- Gives four M8 screws a strong thread inside a thin steel tube, where a rowing machine's seat rail joins its frame.
- The tube is 80 x 40 mm with a 1.5 mm wall. Datum: its front end and the inside of its bottom wall.
- The screws come from below at 24 and 78 mm from the end, 20 mm to each side of the middle. They reach 12.9 mm past the datum wall.
- A 9 mm hole in the tube's bottom, at 51 mm on the middle line, is free for fixing the part. The frame's socket, a 4 mm steel channel, lies against the tube's bottom and covers this hole.
- Room: rivet nuts in the side walls, at 52 mm, come down to 11 mm above the bottom wall. A 14 mm boss stands on the middle line at 125 mm.
- Load: the joint's bending pulls along the tube with 11.5 kN, shared by the four screws.
- Quantity: 20,000 a year.

Each screw passes on 11.5 / 4 = 2.9 kN and has to be tightened hard enough to hold the joint by friction. The tube's wall offers little more than one pitch of thread. A separate bar behind it gives a full thread.

S235 flat bar, 60 x 8 mm, is a stock size. Eight millimetres is one screw diameter of thread, and it leaves 3 mm below the rivet nuts. The screws pass right through, so the holes are tapped from face to face and need no blind depth.

The bar is 90 mm long, from 6 to 96 mm. That puts 14 mm of steel beyond the screws at each end and 6 mm at each side, and keeps it clear of the boss. One bar instead of four loose nuts also holds all the threads in position.

It is sawn, drilled and tapped, slid in from the tube's end, and plug welded through the free hole. The weld is ground flush, so that the socket lies flat on the tube.

The part in OpenSCAD (millimetres):

```openscad
// Nut plate. z runs along the tube from its front end; y points up from the middle of the bar, 4 mm above the inside of the bottom wall.

$fn = 96;

SOCKET_SCREWS = [for (u = [24, 78], y = [-20, 20]) [u, y]];
NUT_PLATE = [60, 8];  // flat bar inside the rail, tapped for the socket's screws
NUT_PLATE_U = [6, 96];

w = NUT_PLATE[0];
t = NUT_PLATE[1];
start = NUT_PLATE_U[0];
end = NUT_PLATE_U[1];

module plate() {
    translate([-w / 2, -t / 2, start])
        cube([w, t, end - start]);
}

module screw_holes() {
    for (p = SOCKET_SCREWS)
        translate([p[1], 0, p[0]])
            rotate([90, 0, 0])
                cylinder(h = 2 * t, d = 8, center = true);
}

difference() {
    plate();
    screw_holes();
}
```
